A small drone's forward camera needs a fixed mount on the front of its frame plate. Datum: middle of the plate's front edge, on its top face; x left, y aft, z up, mm.

- The plate is 2 thick and 24 wide at the front. M3 screws go down through it at (±6.5, 6).
- The camera's case is 19 x 19 and 12 deep, and looks 12° downward. Each side has two M2 threads, 3.5 deep, at (y, z) = (-14, -2.9) and (-8.1, -1.6).
- The camera's lead leaves at the back and runs aft over the plate.
- The camera weighs 9 g. Its angle must not drift with vibration.
- It must come off the craft together with its mount.

One per craft, 200 a year.

Nine grams is hardly a load, so the shape follows the camera's angle and the screws.

The mount is a fork with 19.3 mm between its cheeks, which lets the 19 mm case slide in. Two screws a side fix the angle; a single one would let the camera pivot. The cheeks are 2.4 mm thick, so an M2 x 5 screw reaches about 2.5 mm into the case and does not touch the bottom of its 3.5 mm thread.

A foot 2.5 mm thick lies on the plate and has two 3.5 mm holes. Between the cheeks, a cross wall drops in front of the plate's edge with 0.3 mm of clearance. It ties the fork's cheeks together. The wall ends level with the foot's top, so the lead passes over it.

Cheeks, wall and foot lie in three directions. Powder printing in PA12 makes them as one piece, without bending or joining.

The model, in build123d:

```python
"""Camera bracket. A fork on the front of the frame plate.

The origin is the craft's centre: the middle of the plate's front edge, on its top face, lies at (0, -89, -4).
"""

import math
from build123d import *

SIDES = (-1, 1)
M3_LOOSE, M2_LOOSE = 3.5, 2.5  # in printed pieces
FOOT_T = 2.5
FOOT_R = 4.5
LEAD_IN = 0.4
ARM_T = 4
MAIN_TOP = -ARM_T
CAMERA_FOOT_SCREWS = [(s * 6.5, -83) for s in SIDES]
GAP = 0.3
FACE_AT, FACE_TILT = (0, -119.6, -10.4), 12  # a plane ahead of the lens, tilted a little down; the camera's depths are measured from it
CAMERA_W = 19
CAMERA_BODY = (-14, -26)
CAMERA_HOLES = (-17, -23)
BRACKET_T, BRACKET_BACK, BRACKET_UNDER, FORK_W = 2.4, -89.3, -10, CAMERA_W + GAP


def both(half):
    """The corners of a symmetric outline from those of its left half."""
    return [*half, *((-c[0], *c[1:]) for c in reversed(half) if c[0])]


def outline(corners, inset=0.0):
    """A sketch through corners (x, y) or (x, y, radius), its sides moved in by inset."""
    points = [Vector(c[:2]) for c in corners]
    turn = math.copysign(1, sum(a.cross(b).Z for a, b in zip(points, points[1:] + points[:1])))
    bends = []
    for k, (p, c) in enumerate(zip(points, corners)):
        a, b = (p - points[k - 1]).normalized(), (points[(k + 1) % len(points)] - p).normalized()
        p += Vector(0, 0, turn).cross(a + b) * (inset / (1 + a.dot(b)))
        r = max(c[2] - inset * math.copysign(1, turn * a.cross(b).Z), 0.4) if c[2:] and c[2] else 0
        run = r * a.cross(b).length / (1 + a.dot(b))
        bends.append((p - a * run, p + b * run, a, r))
    with BuildSketch() as sketch:
        with BuildLine():
            for k, (start, end, heading, r) in enumerate(bends):
                Line(bends[k - 1][1], start)
                if r:
                    TangentArc(start, end, tangent=heading)
        make_face()
    face = sketch.face()
    return face if face.normal_at().Z > 0 else -face


def block(x0, x1, y0, y1, z0, z1):
    return Solid.make_box(x1 - x0, y1 - y0, z1 - z0, Plane((x0, y0, z0)))


FACE = Plane(FACE_AT, x_dir=(1, 0, 0), z_dir=(0, -math.cos(math.radians(FACE_TILT)), -math.sin(math.radians(FACE_TILT))))


def on_level(points, z, flip=False):
    """Places at one height, looking up or down."""
    return [Pos(x, y, z) * Rot(180 * flip, 0, 0) for x, y in points]


half, back, top = FORK_W / 2 + BRACKET_T, BRACKET_BACK - BRACKET_T, MAIN_TOP + FOOT_T
front = [FACE.from_local_coords((0, v, CAMERA_BODY[0] + 0.5)) for v in (5, -5)]
cheek = [*((p.Y, p.Z, 2) for p in front), (BRACKET_BACK, BRACKET_UNDER), (BRACKET_BACK, MAIN_TOP), (BRACKET_BACK + 6, MAIN_TOP), (BRACKET_BACK + 6, top), (BRACKET_BACK, 1, 2)]
with BuildPart() as bracket:
    extrude(Plane.YZ.offset(FORK_W / 2) * outline(cheek), BRACKET_T)
    chamfer(bracket.faces().sort_by(Axis.X)[0].edges().sort_by(Axis.Y)[0], LEAD_IN)
    mirror(about=Plane.YZ)
    add(block(-FORK_W / 2, FORK_W / 2, back, BRACKET_BACK, BRACKET_UNDER, top))
    extrude(Plane.XY.offset(MAIN_TOP) * outline(both([(half, back), (half, CAMERA_FOOT_SCREWS[0][1] + FOOT_R, 3)])), FOOT_T)
    with Locations(*on_level(CAMERA_FOOT_SCREWS, top)):
        Hole(M3_LOOSE / 2)
    with Locations(*[Plane(FACE.from_local_coords((0, 0, depth)), z_dir=(1, 0, 0)) for depth in CAMERA_HOLES]):
        Hole(M2_LOOSE / 2)

result = bracket.part
```
